- Each robot needs two, 800 a year: one for each end of the elbow's swing.
- The buffer lies between a fixed steel dog and a lug on the moving arm, which close on it squarely.
- Datum: elbow axis, and the reducer flange on which the dog stands.
- Dog: 20 mm high, with one M4 thread in the end that works, 7 mm deep, at radius 110 and 10.5 mm above the flange.
- Lug: flat, from radius 98 to 121, starting 3 mm above the flange.
- The gap from dog to lug is 16 mm where the buffer has to meet the lug, 1.5° past the end of the elbow's working range.
- Steady push 8.4 kN; a full-speed blow brings 60 J and up to 25 kN.
- Oil mist and welding dust.

One screw has to hold it, and the lug mustn't strike that screw. The M4 head is sunk 13 mm into the 16 mm block, on 3 mm of material. The block can then be squeezed by nearly 11 mm before the lug meets the head.

The block is 24 mm along the radius, which covers the lug's 23 mm. It is 19 mm high and starts 1 mm above the flange's level. The flange ends at radius 95, 3 mm short of the block, so at rest it doesn't rub there; squeezed hard, the block bulges and may touch the rim for a moment, which does no harm. With the screw hole taken off, the lug meets about 330 mm² of it, so the 8.4 kN presses it at 25 MPa.

Polyurethane of 95 Shore A takes that pressure and stands oil. The shape is a plain block with 2 mm corners, milled from 16 mm plate, so only the outline and the stepped hole are cut.

CAD program (build123d, mm):

```python
"""J3 buffer. The origin is the middle of the face that lies on the dog; z runs toward the lug, x along the radius and y along the elbow axis."""

import math
from collections import namedtuple
from build123d import *

CLEARANCE = {3: 3.4, 4: 4.5, 5: 5.5, 6: 6.6, 8: 9, 10: 11, 12: 13.5}


def point(axis, s, u=0, v=0):
    return Vector(*{"X": (s, u, v), "Y": (u, s, v), "Z": (u, v, s)}[axis[-1]])


def sign(face):
    return -1 if face[0] == "-" else 1


def polar(r, angle, at=(0, 0)):
    return (at[0] + r * math.cos(math.radians(angle)), at[1] + r * math.sin(math.radians(angle)))


def oblong(u0, u1, v0, v1, r=0):
    return [(u0 + r, v0 + r, r), (u1 - r, v0 + r, r), (u1 - r, v1 - r, r), (u0 + r, v1 - r, r)]


def grown(outline, by):
    return [(u, v, r + by) for u, v, r in outline]


def arcs(outline):
    """Each corner of an outline as (u, v, r, first angle, sweep)."""
    if len(outline) == 1:
        return [(*outline[0], 0, 360)]
    normals = [math.degrees(math.atan2(b[1] - a[1], b[0] - a[0]) - math.acos((a[2] - b[2]) / math.dist(a[:2], b[:2]))) for a, b in zip(outline, outline[1:] + outline[:1])]
    return [(*c, come, (go - come) % 360 - 360 * (c[2] < 0)) for c, come, go in zip(outline, normals[-1:] + normals[:-1], normals)]


def sketch(axis, s, outline):
    if len(outline) == 1:
        return Face(Wire.make_circle(outline[0][2], Plane(point(axis, s, *outline[0][:2]), x_dir=point(axis, 0, 1), z_dir=point(axis, 1))))
    corners = [[point(axis, s, *polar(r, first + k * sweep / 2, (u, v))) for k in range(3)] for u, v, r, first, sweep in arcs(outline)]
    edges = []
    for here, after in zip(corners, corners[1:] + corners[:1]):
        if (here[0] - here[2]).length > 1e-6:
            edges.append(Edge.make_three_point_arc(*here))
        if (here[2] - after[0]).length > 1e-6:
            edges.append(Edge.make_line(here[2], after[0]))
    return Face(Wire(edges))


def pad(axis, a, b, outline, mode=Mode.ADD):
    return extrude(sketch(axis, a, outline), abs(b - a), dir=point(axis, 1 if b > a else -1), mode=mode)


def tapered(axis, outline, levels, edge=0, mode=Mode.ADD):
    """The outline drawn through levels (s, inset); edge rounds the last one."""
    solid = loft([sketch(axis, s, grown(outline, -inset)) for s, inset in levels], ruled=True, mode=Mode.PRIVATE).solid()
    if edge:
        solid = solid.fillet(edge, solid.faces().sort_by(Axis((0, 0, 0), point(axis, levels[-1][0] - levels[0][0])))[-1].edges())
    if mode != Mode.PRIVATE:
        add(solid, mode=mode)
    return solid


def broken(profile):
    """A turned profile (diameter, s) with the chamfers (diameter, s, size) worked in."""
    points = []
    for before, here, after in zip(profile[-1:] + profile[:-1], profile, profile[1:] + profile[:1]):
        for other in (before, after) if len(here) > 2 else (None,):
            k = here[2] / math.hypot((other[0] - here[0]) / 2, other[1] - here[1]) if other else 0
            points.append(tuple(h + k * (o - h) for h, o in zip(here[:2], other or here)))
    return points


def turned(axis, profile, at=(0, 0), mode=Mode.ADD):
    section = Face(Wire.make_polygon([point(axis, s, at[0] + d / 2, at[1]) for d, s in broken(profile)]))
    return revolve(section, Axis(point(axis, 0, *at), point(axis, 1)), mode=mode)


Seat = namedtuple("Seat", "name face top floor outline lead", defaults=(0,))  # a faced area, pocket or bore; lead chamfers its mouth at top
Holes = namedtuple("Holes", "name face s spots d depth thread head sink reamed through", defaults=(0, 0, 0, 0, False, False))


def feature_solids(f):
    down = -sign(f.face)
    if isinstance(f, Seat):
        levels = [(f.top, -f.lead), (f.top + down * f.lead, 0), (f.floor, 0)]
        return [tapered(f.face, f.outline, levels, mode=Mode.PRIVATE) if f.lead else pad(f.face, f.top, f.floor, f.outline, Mode.PRIVATE)]
    mouth = f.thread or f.head
    steps = [(mouth, 0), (mouth, f.sink)] + [(f.d, f.sink), (f.d, f.depth)] * (f.depth > f.sink) if mouth else [(f.d, 0), (f.d, f.depth)]
    hole = turned(f.face, [(d, f.s + down * deep) for d, deep in [(0, 0), *steps, (0, f.depth)]], mode=Mode.PRIVATE)
    return [hole.moved(Location(point(f.face, 0, *spot))) for spot in f.spots]


def machine(features):
    for f in features:
        if isinstance(f, Seat):
            add(feature_solids(f), mode=Mode.SUBTRACT)
    for face in dict.fromkeys(f.face for f in features if isinstance(f, Holes)):
        add([hole for f in features if isinstance(f, Holes) and f.face == face for hole in feature_solids(f)], mode=Mode.SUBTRACT)


BUFFER_T = 16
BUFFER_GRIP = 3
J3_BUFFER = oblong(-12, 12, -9.5, 9.5, 2)
J3_BUFFER_WORK = [Holes("screw", "+Z", BUFFER_T, [(0, 0)], CLEARANCE[4], BUFFER_T, head=9, sink=BUFFER_T - BUFFER_GRIP, through=True)]
thickness = BUFFER_T
outline = J3_BUFFER
work = J3_BUFFER_WORK

with BuildPart() as part:
    pad("Z", 0, thickness, outline)
    machine(work)

result = part.part
```
